- This part turns gas pressure into the stroke that drives a dial gauge's pointer.
- Range -0.1 to +0.2 MPa. Wanted stroke at the centre: 0.173 mm back and 0.323 mm forward. It must survive 0.3 MPa.
- Datum: the part's front face at its edge; forward is away from the gas.
- Behind: a welding lip, Ø18.4 to Ø19.16. The chamber floor lies 0.4 mm behind the part's rear face.
- In front: a plate with a Ø19.2 locating skirt and a flat land from Ø18 outward. Inside the land its face is a cone, 0.38 mm ahead at Ø18 and 0.81 mm at Ø5.
- A loose stud stands on the centre with a Ø4 foot, and stops after 0.41 mm forward.
- Rear face meets nitrogen, argon and dry speciality gases; metal only, no crevices. -5 to 40 °C.
- 3,000 a year, from a shop without multi-stage press tools.

A stroke of 0.323 mm is four times the thickness of a 0.08 mm foil. A flat foil would stiffen sharply long before that, so this one has three round waves, 2.2 mm apart and 0.33 mm deep, which let it bend more evenly.

The waves rise forward only. Their crests pass under the plate's cone, which catches them under overload, and the rear keeps its full 0.4 mm to the chamber floor. The flat centre is 4.8 mm wide and gives the 4 mm foot a steady seat. The flat rim runs from 18 to 19.16 mm, so it fits the skirt with 0.04 mm play and covers the welding lip.

An oversize blank is clamped at its edge, formed in one simple press tool, then laser-cut to 19.16 mm and electropolished. Cut to size first, its edge would pull in, as the waves take up to 0.39 mm more foil along each radius. Alloy 625 suits the gases and can be welded.

At 0.2 MPa the foil carries π x 9² x 0.2 = 51 N. I estimate 610 MPa in it, and about 610 x 0.41 / 0.323 = 770 MPa under overload, when the stud stops. Both are above the yield of soft 625, so a harder temper that still presses must be proven on samples up to 0.3 MPa, together with the stroke.

The model, in CadQuery:

```python
"""Diaphragm. The origin is on the axis, level with the rear face of the rim, 0.08 mm behind the brief's datum; +Z is forward."""

from math import asin, cos, sin
import cadquery as cq

PLAY = 0.04
CELL_D = 19.2
FREE_D = 18
FOIL_D, FOIL_T, WAVES, WAVE_PITCH, WAVE_H = CELL_D - PLAY, 0.08, 3, 2.2, 0.33


def wave_line(lift, height=WAVE_H):
    """The waves' section from the first trough to the last, lift above the wetted face:
    the start, then a middle and an end point for each arc."""
    radius = WAVE_PITCH**2 / (16 * height) + height / 4
    angle = asin(WAVE_PITCH / 4 / radius)
    middle, first = FOIL_T / 2, FREE_D / 2 - WAVES * WAVE_PITCH

    def trough(r, a):
        reach = radius + middle - lift
        return (r + reach * sin(a), middle + radius - reach * cos(a))

    points = [(first, lift)]
    for r in (first + k * WAVE_PITCH for k in range(WAVES)):
        points += [trough(r, angle / 2), trough(r, angle)]
        points += [(r + WAVE_PITCH / 2, height + lift), trough(r + WAVE_PITCH, -angle)]
        points += [trough(r + WAVE_PITCH, -angle / 2), (r + WAVE_PITCH, lift)]
    return points


def add_waves(profile, points):
    """Draw a line to the first point, then the arcs through the others."""
    profile = profile.lineTo(*points[0])
    for mid, end in zip(points[1::2], points[2::2]):
        profile = profile.threePointArc(mid, end)
    return profile


profile = add_waves(cq.Workplane("XZ").moveTo(0, 0), wave_line(0))
profile = profile.lineTo(FOIL_D / 2, 0).lineTo(FOIL_D / 2, FOIL_T)
profile = add_waves(profile, wave_line(FOIL_T)[::-1])
diaphragm = profile.lineTo(0, FOIL_T).close().revolve(360, (0, 0, 0), (0, 1, 0))

result = diaphragm
```
